- Draws chips from round the cutter of a desktop router into a hose.
- Datum: the spindle's axis at the underside of the tool plate; z up, x toward the hose.
- The spindle's 43 mm neck ends at the plate. Its collet nut, 19 across, reaches down through the nozzle.
- Hose nipple: comes down through the plate at x 37.6, with an M12 × 1 thread that stands out 4 mm and a 9 mm bore. It is tightened by hand.
- A 3 mm pin stands 4 mm out of the plate at x 26, y 5.5.
- The bed is 21 mm below the plate at the bottom of the stroke.
- It comes off at cutter changes, without tools, and must return centred on the cutter.
- Load: air, chips and an occasional knock. Needed: 500 a year.

Everything has to fit into 21 mm of height, and the nozzle is 20 mm. At 500 a year it is milled from 6061 and left bare after tumbling.

A round chamber of 31 mm surrounds the collet nut, with 3 mm walls. Below, it narrows in a cone to a 24 mm mouth, which leaves 2.5 mm of air all round the nut, so the draught is strongest next to the cutter.

An arm 17 mm wide leads to the nipple, whose M12 × 1 thread also holds the nozzle to the plate. The 3 mm pin enters a 3.1 mm hole and stops it from turning, so it goes back on centre after each cutter change.

Chamber and nipple are joined by a 6.8 mm hole drilled from the arm's end. That is the tap drill for M8, so a set screw closes the end and comes out when the passage needs clearing. It is the narrowest place in the air's way, and how coarse chips pass it is to be tested.

The model, in CadQuery:

```python
"""Suction nozzle. z = 0 is the top; its arm lies along x."""

import math
import cadquery as cq

core = {3: 2.5, 4: 3.3, 5: 4.2, 8: 6.8}  # tap drills
cutter_r = 3.5  # inside corners where the arm meets the chamber
nipple_at = (-29, 24)
nipple_thread = 12
nipple_pitch = 1
nipple_reach = 4
nozzle_d, nozzle_bore, nozzle_h, nozzle_neck_d, nozzle_cone, nozzle_neck = 37, 31, 14, 26, 4, 2
nozzle_mouth = 24  # leaves air round an ER11 collet nut, 19 across
nozzle_arm_w = 17
nozzle_arm_over = 11
nozzle_floor = 12
passage_z = -8
plug_thread = 10
nozzle_pin = (26, 5.5)
nozzle_pin_len = 8
nozzle_pin_hole = 3.1
nipple_r = math.hypot(*nipple_at)


def turned(profile):
    """Revolves corners (radius, z) about Z."""
    return cq.Workplane("XZ").polyline(profile).close().revolve(360, (0, 0, 0), (0, 1, 0))


neck, bore, mouth, low, end = nozzle_neck_d / 2, nozzle_bore / 2, nozzle_mouth / 2, -nozzle_h - nozzle_cone - nozzle_neck, nipple_r + nozzle_arm_over

arm = (
    cq.Workplane("XY")
    .center(end / 2, 0)
    .rect(end, nozzle_arm_w)
    .extrude(-nozzle_h)
    .edges("|Z and >X")
    .fillet(7)
)
body = (
    cq.Workplane("XY")
    .circle(nozzle_d / 2)
    .extrude(-nozzle_h)
    .union(arm)
    .edges("|Z")
    .edges(cq.selectors.BoxSelector((0, -nozzle_arm_w, -nozzle_h), (nozzle_d / 2, nozzle_arm_w, 0)))
    .fillet(cutter_r)
)

neck_cone = turned([(0, -nozzle_h), (neck + nozzle_cone, -nozzle_h), (neck, -nozzle_h - nozzle_cone), (neck, low), (0, low)])
chamber = turned([(0, 0), (bore, 0), (bore, -nozzle_floor), (mouth, mouth - bore - nozzle_floor), (mouth, low), (0, low)])

nipple_core = cq.Workplane("XY").center(nipple_r, 0).circle((nipple_thread - nipple_pitch) / 2).extrude(-nozzle_floor)
nipple_hole = cq.Workplane("XY").center(nipple_r, 0).circle(nipple_thread / 2).extrude(-nipple_reach - 2)
pin_hole = cq.Workplane("XY").center(*nozzle_pin).circle(nozzle_pin_hole / 2).extrude(-nozzle_pin_len / 2 - 0.3)
passage = cq.Workplane("YZ", origin=(0, 0, passage_z)).circle(core[8] / 2).extrude(end)
plug_hole = cq.Workplane("YZ", origin=(end, 0, passage_z)).circle(8 / 2).extrude(-plug_thread)

result = (
    body.union(neck_cone)
    .cut(chamber)
    .cut(nipple_core)
    .cut(nipple_hole)
    .cut(pin_hole)
    .cut(passage)
    .cut(plug_hole)
)
```
